Design one link of a robot's track, identical all round the loop. In mm, x runs along the track from the link's first hinge, y from the track's inner edge, and z from the hinge line toward the floor.

- Hinges are 7.8 apart. The pin is 1.2 in diameter with a 1.44 knurl over 3 at its outer end, then a 1.8 head. It goes in from the outer edge and must stay in.
- Sprocket: two discs, at y = 0.5 to 2.5 and 30.5 to 32.5. Their teeth seat on round bars of 1.6 radius at the hinges and reach z = 2.9 between them.
- Wheels, 46 across: two discs at y = 6 to 8 and 25 to 27, rolling at z = -1.6. The link must keep the track on them.
- Adjacent links fold 18° inward round wheels and sprocket.
- Pull 28 N. No lubrication. Grip on carpet and hard floors.
- The side plate is at y = -5.
- 572,000 a year.

The number and the shape both point to injection moulding. Acetal runs dry on a steel pin and is stiff enough for thin knuckles. Side cores form the bores.

The link is 44 mm wide with seven knuckles, four on its own pin and three on the next link's, 0.2 mm apart. The pin slides through 1.25 mm bores and turns in 1.4 mm eyes. The outermost knuckle is bored 1.35 mm to grip the knurl, and its countersunk mouth stops the head. The bores are set slightly off centre, so a taut track keeps its 7.8 mm pitch. The pull presses on the three eyes at 28 / (1.2 × 19.4) = 1.2 MPa.

The web starts 3.2 mm from the inner edge, which leaves the inner teeth free. The outer teeth enter a 3.4 mm window under a 0.9 mm bridge. The bridge's sides lean 3° so that the mould can shut along them.

Two horns, 4.5 mm high, run 0.4 mm inside the wheel discs. Cross ribs 4 mm high on the hinge lines bite into carpet, with lower slanted ribs between. On a hard floor they can't bite, and acetal is slippery: at a friction of about 0.2 the tracks drive on the level, but slip on slopes over atan 0.2 = 11°. So the link as drawn misses the grip asked for on hard floors. Each link needs a soft polyurethane pad between its cross ribs, standing 0.5 mm out past them. Little bonds to acetal, so the pad must be moulded through a hole in the web, between the horns, and spread out behind it.

CAD program (FreeCAD, mm):

```python
"""Track link."""

import math
import FreeCAD as App
import Part
from FreeCAD import Vector

SHEET = 2
DECK_W = 190
PITCH, TRACK_W = 7.8, 44
KNUCKLE_R, KNUCKLE_GAP = 1.6, 0.2
KNUCKLE_SPLITS = (7, 14.5, 20, 27.5, 35.5, 40.5)
GROUSER_H, GROUSER_TOP = 4, 1.8
WEB_T, WEB_GAP, WEB_Y = 1.2, 0.25, (3.2, 42.5)
RIB_W, RIB_H, RIB_SLANT = 0.9, 2.5, 1.3
WINDOW_W, BRIDGE_W, BRIDGE_T, BRIDGE_DRAFT = 3.4, 1.2, 0.9, 3
BRIDGE_FOOT = BRIDGE_W + 2 * GROUSER_H * math.tan(math.radians(BRIDGE_DRAFT))  # draft
HORN_H, HORN_BASE, HORN_TIP, HORN_PLAY = 4.5, (3.8, 2), (1.8, 1.2), 0.4
PIN_D = 1.2
PIN_HEAD_D = 1.8
PIN_RIM = 0.1
BORE_D, GRIP_D, MOUTH_D, EYE_D = 1.25, 1.35, PIN_HEAD_D + 2 * PIN_RIM, 1.4
BORE_X, EYE_X = (BORE_D - PIN_D) / 2, PITCH - (EYE_D - PIN_D) / 2  # the pins bear on the far sides, so a taut track keeps its pitch
WHEEL_GAP = 17
SPROCKET_GAP = 28
PLATE_OUT = DECK_W / 2
TRACK_IN = PLATE_OUT + 5
TOOTH_INSET = 0.5
SPROCKET_IN = TRACK_IN + TOOTH_INSET
SPROCKET_OUT = SPROCKET_IN + SHEET + SPROCKET_GAP
WHEEL_IN = SPROCKET_IN + (SPROCKET_GAP - WHEEL_GAP) / 2
WHEEL_MIDDLE = WHEEL_IN + SHEET + WHEEL_GAP / 2
WINDOW_Y = SPROCKET_OUT + SHEET / 2 - TRACK_IN


def knuckle_spans():
    """Across the link, from its inner edge: even spans lie on its first pin, odd ones on its second."""
    starts = [0, *[y + KNUCKLE_GAP / 2 for y in KNUCKLE_SPLITS]]
    ends = [*[y - KNUCKLE_GAP / 2 for y in KNUCKLE_SPLITS], TRACK_W]
    return list(zip(starts, ends))


clear = KNUCKLE_R + WEB_GAP

# web, notched for the neighbours' knuckles
web = Part.makeBox(PITCH, WEB_Y[1] - WEB_Y[0], WEB_T, Vector(0, WEB_Y[0], -WEB_T))
notches = []
for k, (y0, y1) in enumerate(knuckle_spans()):
    x = 0 if k % 2 else PITCH
    notches.append(Part.makeBox(2 * clear, y1 - y0 + 2 * KNUCKLE_GAP, WEB_T + 2,
                                Vector(x - clear, y0 - KNUCKLE_GAP, -WEB_T - 1)))
web = web.cut(notches)

knuckles = []
for k, (y0, y1) in enumerate(knuckle_spans()):  # knuckles, round below and a grouser above
    x = k % 2 * PITCH
    round_below = Part.Arc(Vector(x - KNUCKLE_R, y0, 0), Vector(x, y0, -KNUCKLE_R), Vector(x + KNUCKLE_R, y0, 0)).toShape()
    grouser = Part.makePolygon([
        Vector(x + KNUCKLE_R, y0, 0),
        Vector(x + KNUCKLE_R - 0.1, y0, GROUSER_H / 2),
        Vector(x + GROUSER_TOP / 2, y0, GROUSER_H),
        Vector(x - GROUSER_TOP / 2, y0, GROUSER_H),
        Vector(x + 0.1 - KNUCKLE_R, y0, GROUSER_H / 2),
        Vector(x - KNUCKLE_R, y0, 0),
    ])
    profile = Part.Face(Part.Wire([round_below] + grouser.Edges))
    knuckles.append(profile.extrude(Vector(0, y1 - y0, 0)))

# slanted ribs from knuckle to knuckle
slant = math.degrees(math.atan2(RIB_SLANT, PITCH / 2 - KNUCKLE_R))
ribs = []
for k, y in enumerate(KNUCKLE_SPLITS):
    rib = Part.makeBox(PITCH - 1, RIB_W, RIB_H, Vector(0.5, y - RIB_W / 2, 0))
    ribs.append(rib.rotated(Vector(PITCH / 2, y, 0), Vector(0, 0, 1), -slant if k % 2 else slant))

# bridge over the tooth window; the mould shuts along its leaning sides
y = KNUCKLE_SPLITS[3]
bridge = Part.Face(Part.makePolygon([
    Vector(PITCH / 2 - BRIDGE_FOOT / 2, y, 0),
    Vector(PITCH / 2 + BRIDGE_FOOT / 2, y, 0),
    Vector(PITCH / 2 + BRIDGE_W / 2, y, GROUSER_H),
    Vector(PITCH / 2 - BRIDGE_W / 2, y, GROUSER_H),
    Vector(PITCH / 2 - BRIDGE_FOOT / 2, y, 0),
])).extrude(Vector(0, KNUCKLE_SPLITS[4] - KNUCKLE_SPLITS[3], 0))

# the tooth window opens the web and the bridge, but leaves the knuckle beside it whole
window = Part.makeBox(PITCH, WINDOW_W, KNUCKLE_R + GROUSER_H - BRIDGE_T,
                      Vector(0, WINDOW_Y - WINDOW_W / 2, -KNUCKLE_R))
link = web.fuse(ribs + [bridge]).cut(window)

middle = WHEEL_MIDDLE - TRACK_IN
horns = []
for side in (-1, 1):  # horns that run between the wheel discs
    y = middle + side * (WHEEL_GAP / 2 - HORN_PLAY - HORN_BASE[1] / 2)
    sections = []
    for z, (length, width) in ((-WEB_T, HORN_BASE), (-WEB_T - HORN_H, HORN_TIP)):
        sections.append(Part.makePolygon([
            Vector(PITCH / 2 + i * length / 2, y + j * width / 2, z)
            for i, j in ((-1, -1), (1, -1), (1, 1), (-1, 1), (-1, -1))
        ]))
    horns.append(Part.makeLoft(sections, True))

link = link.fuse(knuckles + horns).removeSplitter()

holes = []
for x, d in ((BORE_X, BORE_D), (EYE_X, EYE_D)):  # its own pin slides through the bores; the next link's pin turns in the eyes
    holes.append(Part.makeCylinder(d / 2, TRACK_W + 2, Vector(x, -1, 0), Vector(0, 1, 0)))
link = link.cut(holes)

# the outer knuckle grips the knurl; its mouth leads the pin in and stops its head
outer = Vector(0, TRACK_W, 0)
grip = Part.makeCylinder(GRIP_D / 2, TRACK_W - KNUCKLE_SPLITS[-1], outer, Vector(0, -1, 0))
mouth = Part.makeCone(MOUTH_D / 2, 0, MOUTH_D / 2, outer, Vector(0, -1, 0))
link = link.cut(grip).cut(mouth)

result = link.removeSplitter()
Part.show(result)
```
